The front of our camera quadcopter needs a nose that holds the pilot's camera and lets air through to a video unit. Datum: x from the centre line, y rearward, h up from the deck, mm.

Two centre plates, 20 apart, end at y -101; the deck is the upper one's top, and the gap spans h -24 to -4. M3 screws come up through the lower plate at (±12, -93). Behind, the camera mount's side plates, at x 24.6 to 29.4, have a front edge through (-75, 0), (-86, 39) and (-91.2, 41.3). The camera platform's lower front corner comes down to (-91.8, 51.2).

The pilot camera is 20 wide, with M2 side threads at (-129.6, 3.7) and 15.9 away; it needs three tilts, 14 degrees apart. The video unit sits behind y -94, on a bracket 39 wide that reaches up to h 43.

Propeller discs, radius 139.7, centre on (±167, -167); keep 10 clear. Grass and knocks; 300 a year.

Grille and camera bay open forward, but the camera screws' pockets and holes point to the sides and the posts' insert holes down, so a mould would need several slides. At 300 a year the nose is printed in one piece from PA12 powder.

Two posts, 19.7 mm high, reach into the 20 mm gap between the plates and take threaded inserts for the screws from below. The rear edge follows the side plates' front with a small gap, and the top stops at h 51, ahead of the platform's corner.

The intake has upright bars, 1.3 mm thick at 3.7 mm pitch. The 2.4 mm gaps hold back most grass and pass air to the video unit. Below a shelf, the camera bay is 20.3 mm wide. Each cheek has a pivot hole and three lock holes for the tilts. Pockets bring the M2 screw heads in to x 14.1, so short screws reach the camera.

The cheeks narrow forward, which leaves about 13 mm to the propeller discs.

CAD program (build123d, mm):

```python
"""Nose."""

from functools import cache
from math import atan2, degrees, hypot
from build123d import *

RAIL_H, PLATE_T, BAY_H = 5, 4, 20
BELLY = RAIL_H
FLOOR = BELLY + PLATE_T
CEILING = FLOOR + BAY_H
DECK = CEILING + PLATE_T
M2_CLEAR = 2.2
INSERT_HOLE = {2: 3, 3: 4}
PLAY, PRINT_PLAY = 0.1, 0.3
PLATE_FRONT = -101
NOSE_POST = (12, -93)
MOUNT_HALF = 29.4
CHEEK_FRONT = ((-75, 0), (-86, 39), (-91.2, 41.3))
SEAM_W = 0.6
SEAM_DEPTH = 0.4
DIMPLE_D = 1.2
NOSE_BACK = PLATE_FRONT - PRINT_PLAY
NOSE_FACE = ((-93.5, 51), (-129.5, 27.5), (-140.5, 15), (-140, 10.5), (-127, -9.5), (NOSE_BACK, -28))
NOSE_BLENDS = (0, 20, 6, 6, 0, 0)  # radii at those corners
NOSE_CHEEK = ((23, -102, 0), (13, -139, 0), (28, -102, 50))
NOSE_WALL, NOSE_BEVEL, CAMERA_BAY = 3, 1.3, 20 + PRINT_PLAY  # for a 20 mm pilot camera
INTAKE, PANEL_DEPTH, PANEL_BEVEL = ((22, 46.5), (22.4, 44), (12.5, 24.4)), 1.5, 30  # half width, height; degrees
SHELF, SHELF_R, GRILLE, GRILLE_BARS, GRILLE_PITCH, GRILLE_T = (-114.5, 21, 24.4), 2.5, (-101, -94, 40), 11, 3.7, 1.3
CAMERA_PIVOT, CAMERA_LOCK, CAMERA_SEAT, CAMERA_STEPS = (-129.6, 3.7), (-118.4, 15), 14.1, (0, 14, 28)
NOSE_POCKETS = (((-112.5, 16.5), (-129, 22.5), (-130, 13.5), (-116.5, 11.3)), ((-120, 9), (-132.5, 9.5), (-132.5, 2.5), (-127.5, -0.5)))
NOSE_SEAM, NOSE_DIMPLES = ((-96, 41.5), (-118, 27), (-105, 3.5)), ((-95, 37.5), (-114.5, 26.5), (-103, 6), (-82, 6))
CHIN_LIP, CHIN_FIN, POST_D = -3, ((9, -124.5, -10.5), (13, -108, -27), (13.5, -105, -25)), 8
LIP_FLUTES = ((0, -5.7), (1.2, -5.5), (2.8, -2), (3.4, -2), (4.2, -4), (7, -4), (8, -2), (8, 1), (0, 1))  # in the camera bay's floor: x, height
CHIN_DUCT = ((6, 3, 0.05), (33, 8, 1.5))  # along the chin, half width, depth


def outline(corners):
    """A face from corners (x, y) or (x, y, radius)."""
    area = sum(a[0] * b[1] - a[1] * b[0] for a, b in zip(corners, [*corners[1:], corners[0]]))
    with BuildSketch(mode=Mode.PRIVATE) as face:
        Polygon(*[c[:2] for c in (corners if area > 0 else corners[::-1])], align=None)
        for x, y, *radius in corners:
            if radius and radius[0]:
                fillet(face.vertices().sort_by_distance((x, y, 0))[0], radius[0])
    return face.sketch


def stroke(points, width):
    """A band with round ends along a chain of points."""
    with BuildSketch(mode=Mode.PRIVATE) as band:
        for a, b in zip(points, points[1:]):
            with Locations(((a[0] + b[0]) / 2, (a[1] + b[1]) / 2)):
                SlotCenterToCenter(hypot(b[0] - a[0], b[1] - a[1]), width, rotation=degrees(atan2(b[1] - a[1], b[0] - a[0])))
    return band.sketch


def facet(a, b, c):
    """The plane through three corners that faces away from the body's middle; its x runs from a to b."""
    a, b, c = Vector(a), Vector(b), Vector(c)
    normal = (b - a).cross(c - a)
    return Plane(a, x_dir=b - a, z_dir=normal if normal.dot(a - Vector(0, 0, -20)) > 0 else -normal)


def lying_on(plane, edges):
    return [e for e in edges if abs(plane.to_local_coords(e.center()).Z) < 0.01]


def on(plane, points):
    return [tuple(plane.to_local_coords(Vector(p)))[:2] for p in points]


CHEEK = facet(*NOSE_CHEEK)


def cheek_x(y, h):
    n, o = CHEEK.z_dir, CHEEK.origin
    return o.X - (n.Y * (y - o.Y) + n.Z * (h - o.Z)) / n.X


@cache
def make_nose():
    back = [(y - 0.9, h) for y, h in CHEEK_FRONT]
    side = [*((*p, r) for p, r in zip(NOSE_FACE, NOSE_BLENDS)), (NOSE_BACK, PRINT_PLAY), (back[0][0], PRINT_PLAY), back[1],
            (back[2][0], back[2][1] - 0.6), (back[2][0], NOSE_FACE[0][1])]
    brow, chin = (facet((0, *a), (0, *b), (1, *a)) for a, b in (NOSE_FACE[:2], NOSE_FACE[4:]))
    shelf_y, shelf_low, shelf_top = SHELF
    far, reach = NOSE_FACE[2][0] - 1, MOUNT_HALF + 5

    def between_cheeks(profile, inset, most=reach):
        with BuildPart(mode=Mode.PRIVATE) as room:
            with BuildSketch(Plane.YZ):
                add(outline(profile))
            extrude(amount=most)
            if most > cheek_x(far, -DECK) - inset:
                split(bisect_by=CHEEK.offset(-inset), keep=Keep.BOTTOM)
        return room.part

    with BuildPart() as nose:
        add(between_cheeks(side, 0))
        chamfer([e for e in lying_on(CHEEK, nose.edges()) if e.center().Y < NOSE_BACK - 1], NOSE_BEVEL)
        # the room behind the grille, and the pilot camera's bay under the shelf
        add(between_cheeks([(GRILLE[1], 47), (-70, 47), (-70, -25), (-102, -25), (-111, -18), (-111, shelf_low), (GRILLE[1], shelf_low)], NOSE_WALL), mode=Mode.SUBTRACT)
        add(between_cheeks([(-110, shelf_low), (-110, -12), (-124, CHIN_LIP - 2), (far, CHIN_LIP + 3), (far, shelf_top + 1), (-110, shelf_top + 1),
                            (-110, shelf_top), (shelf_y, shelf_top, SHELF_R), (shelf_y, shelf_low)], 0, CAMERA_BAY / 2), mode=Mode.SUBTRACT)
        add(between_cheeks([(-133.5, CHIN_LIP + 2), (far, CHIN_LIP + 3), (far, shelf_top + 1), (-124, shelf_top + 1), (-129.5, shelf_low, 3)],
                           1.8, INTAKE[2][0]), mode=Mode.SUBTRACT)
        with BuildSketch(Plane.XZ.offset(-far)):
            add(outline(LIP_FLUTES))
        extrude(amount=far + 120, mode=Mode.SUBTRACT)
        # the intake: a sunk panel, then the mouth with its bars
        with BuildSketch(Plane.XZ.offset(-GRILLE[1] - 1), mode=Mode.PRIVATE) as mouth:
            add(outline([(0, INTAKE[0][1]), (*INTAKE[0], 1.8), (*INTAKE[1], 2), INTAKE[2], (0, INTAKE[2][1])]))
        funnel = extrude(mouth.sketch, amount=GRILLE[1] - far, mode=Mode.PRIVATE)
        panel = split(funnel, brow.offset(-PANEL_DEPTH), Keep.TOP, mode=Mode.PRIVATE).faces().filter_by(brow).first
        extrude(-panel, amount=PANEL_DEPTH + 0.5, taper=-PANEL_BEVEL, mode=Mode.SUBTRACT)
        add(split(funnel, Plane.XY.offset(GRILLE[2]), Keep.BOTTOM, mode=Mode.PRIVATE), mode=Mode.SUBTRACT)
        with BuildSketch(Plane.XY.offset(shelf_top - 1)), Locations((0, (GRILLE[0] + GRILLE[1]) / 2)):
            with GridLocations(GRILLE_PITCH, 1, GRILLE_BARS, 1):
                Rectangle(GRILLE_T, GRILLE[1] - GRILLE[0])
            split(bisect_by=Plane.YZ)
        extrude(amount=GRILLE[2] - shelf_top + 2)
        # pockets for the camera screws: a pivot, and a row of holes for the tilt
        with BuildSketch(Plane.YZ.offset(CAMERA_SEAT)):
            for pocket in NOSE_POCKETS:
                add(outline([(*p, 0.6) for p in pocket]))
        extrude(amount=reach, mode=Mode.SUBTRACT)
        with BuildSketch(Plane.YZ):
            arm = Vector(CAMERA_LOCK) - Vector(CAMERA_PIVOT)
            with Locations(CAMERA_PIVOT, *[Vector(CAMERA_PIVOT) + arm.rotate(Axis.Z, a) for a in CAMERA_STEPS]):
                Circle(M2_CLEAR / 2 + PLAY)
        extrude(amount=reach, mode=Mode.SUBTRACT)
        with BuildSketch(CHEEK):
            add(stroke(on(CHEEK, [(cheek_x(*p), *p) for p in NOSE_SEAM]), SEAM_W))
            with Locations(*on(CHEEK, [(cheek_x(*p), *p) for p in NOSE_DIMPLES])):
                Circle(DIMPLE_D / 2)
        extrude(amount=SEAM_DEPTH, both=True, mode=Mode.SUBTRACT)
        # the chin: a fin, and a sunk duct that ends in a slit
        root = Vector(CHIN_FIN[0]) - chin.z_dir * 1.5
        extrude(Face(Wire.make_polygon([root, CHIN_FIN[1], Vector(CHIN_FIN[2]) - chin.z_dir])), amount=0.7, both=True)
        duct = [chin.from_local_coords((u, 0, w)) + Vector(x, 0, 0) for u, half, deep in CHIN_DUCT
                for x, w in ((-1, 1), (half + 1, 1), (half - deep, -deep), (-1, -deep))]
        loft([Face(Wire.make_polygon(duct[:4])), Face(Wire.make_polygon(duct[4:]))], ruled=True, mode=Mode.SUBTRACT)
        with BuildSketch(chin), Locations((28.5, 0)):
            Rectangle(1, 11)
        extrude(amount=5, both=True, mode=Mode.SUBTRACT)
        # the post that stands between the centre plates
        with BuildSketch(Plane.XY.offset(FLOOR - DECK)):
            add(stroke([NOSE_POST, (NOSE_POST[0] + 3.5, NOSE_BACK - 1)], POST_D))
        post = extrude(amount=BAY_H - PRINT_PLAY, mode=Mode.PRIVATE)
        add(split(post, chin.offset(-1), Keep.BOTTOM, mode=Mode.PRIVATE))
        with Locations((*NOSE_POST, FLOOR - DECK)):
            Cylinder(INSERT_HOLE[3] / 2, 16, mode=Mode.SUBTRACT)
        mirror(about=Plane.YZ)
    return nose.part


result = make_nose()
```
